A lithium pack, 37 wide, 67 high and 18.6 thick with fully rounded sides, stands in a tray that is open on one side. A flat aluminium plate closes that side, 1.1 mm from the pack. The plate's lower edge lies 2.7 above the pack's bottom over the middle 10, and slopes up from there to 5.2 at 18.5 from the middle. We need something in this gap that keeps the pack from rattling, lets it swell a little and takes up the tolerances of tray and plate. The plate also carries the heat of a processor, which shouldn't reach the cells directly. The pack weighs 100 g, so it pushes with about 1 N when the instrument lies on its side. The piece is fixed to the plate before the plate goes on. 30,000 a year.

Only something soft can fill a gap that varies and still press, so this is a sheet of foam, 1.5 thick. In the 1.1 gap it is squeezed by 0.4, about a quarter, which leaves it room to give when the cells swell. Foam also conducts heat poorly and so shields the cells from the plate.

It measures 34 x 60, a little less than the pack, so nothing stands out past it. It presses along both cells, but only over the middle 24 or so of its width: beyond that the pack's round sides fall away, and the outer 5 on each side touch nothing. The corners have a radius of 2, since a sharp corner lifts first. The plate's sloping edge sets the height: with the sheet's top edge 1 below the pack's top, its lower edge lies 6 above the pack's bottom, and the lower corners stay 1.4 above the slope. On a sheet 63 high with the same top edge, up to 1.6 of sticky foam would hang past it. It is die-cut from adhesive-backed sheet.

The part in CadQuery (millimetres):

```python
"""Battery foam."""

import cadquery as cq

FOAM_T = 1.5

result = (
    cq.Workplane("XY")
    .center(0, 1.5)
    .rect(34, 60)
    .extrude(FOAM_T)
    .edges("|Z")
    .fillet(2)  # the lower corners stay on the plate, whose edge slopes up
)
```
